Design the plate that carries the robot's computer and power board. Both come out with it, so that the motor drivers below can be reached.

x runs rearward from the drive axle, y from the centre line, heights from the road; all in mm.

- It lies on a tray, top at 206, over an opening from x −212 to −66, y ±121. The tray starts at x −226.
- Four M4 threads in the tray: x −219 and −59, y ±80.
- Cable grommets, 38 across, stand in the tray at x −45, y 0 and ±125.
- Computer, 1.4 kg: two M4 at x −200 and −76, y −58.
- Board: four M3, 110 × 80 apart, centred at x −138, y 78.
- The way out is forward, through a window 290 wide above 250.

Jolts reach 3 g. It stays dry. Quantity: 100 a year.

The window allows 290 mm, so I make the plate 270 mm wide, with 10 mm to spare at each side once it is lifted over the sill. That laps the tray's opening by 14 mm at each side and 13 mm in front.

At the rear a full lap would run into the cable grommets, which start at x = −64 mm. The plate therefore ends at −66 mm, level with the opening's edge, and only two ears, 24 mm wide, reach back to the screws between the grommets.

It is laser cut from 4 mm 5052-H32, left bare since it stays dry. The thickness comes from the threads: computer and board are screwed straight into the plate, with no loose nuts to drop on the drivers. Strength is no issue. At 3 g the computer weighs 41 N, which over a 160 mm span gives about 2 N/mm².

The tray screws pass 4.5 mm clearance holes.

CAD program (CadQuery, mm):

```python
"""Service plate. It comes out forward through the window with computer and power board, and bares the motor drivers.

x and y are the robot's; z = 0 is the plate's underside, 206 above the road.
"""

import cadquery as cq

SIDES = (1, -1)
CLEAR = {3: 3.4, 4: 4.5, 5: 5.5, 6: 6.6, 8: 9}  # clearance holes to ISO 273


def grid(dx, dy, centre=(0, 0)):
    """The four corners of a rectangular pattern."""
    return [(centre[0] + s * dx / 2, centre[1] + t * dy / 2) for s in SIDES for t in SIDES]


FLOOR_T = 4
FLOOR_X = (-230, 325)
TRAY_T = 4
TRAY_X = (FLOOR_X[0] + FLOOR_T, 100)
SERVICE_END = -66
SERVICE_HALF = 135
SERVICE_LAP = 14
SERVICE_SCREWS = [(x + SERVICE_LAP / 2, s * 80) for x in (TRAY_X[0], SERVICE_END) for s in SIDES]
COMPUTER, COMPUTER_AT = (112, 150, 56, 17), (-138, -58)
POWER_BOARD_AT = (-138, 78)
EAR = 12


def ears(size, centre=(0, 0)):
    """The two screw holes of a boxed unit."""
    return [(centre[0] + s * (size[0] + EAR) / 2, centre[1]) for s in SIDES]


UNIT_SCREWS = ears(COMPUTER, COMPUTER_AT)
BOARD_SCREWS = grid(110, 80, POWER_BOARD_AT)

x0 = TRAY_X[0] + 1
plate = (
    cq.Workplane("XY")
    .moveTo((x0 + SERVICE_END) / 2, 0)
    .rect(SERVICE_END - x0, 2 * SERVICE_HALF)
    .extrude(TRAY_T)
    .edges("|Z")
    .fillet(5)
)
tabs = (
    cq.Workplane("XY")
    .pushPoints([(x - SERVICE_LAP / 4, y) for x, y in SERVICE_SCREWS[2:]])
    .rect(1.5 * SERVICE_LAP, 24)
    .extrude(TRAY_T)
    .edges("|Z")
    .fillet(5)
)
plate = plate.union(tabs)

for points, d in ((SERVICE_SCREWS, CLEAR[4]), (UNIT_SCREWS, 4), (BOARD_SCREWS, 3)):
    plate = plate.cut(cq.Workplane("XY").pushPoints(points).circle(d / 2).extrude(TRAY_T))

result = plate
```
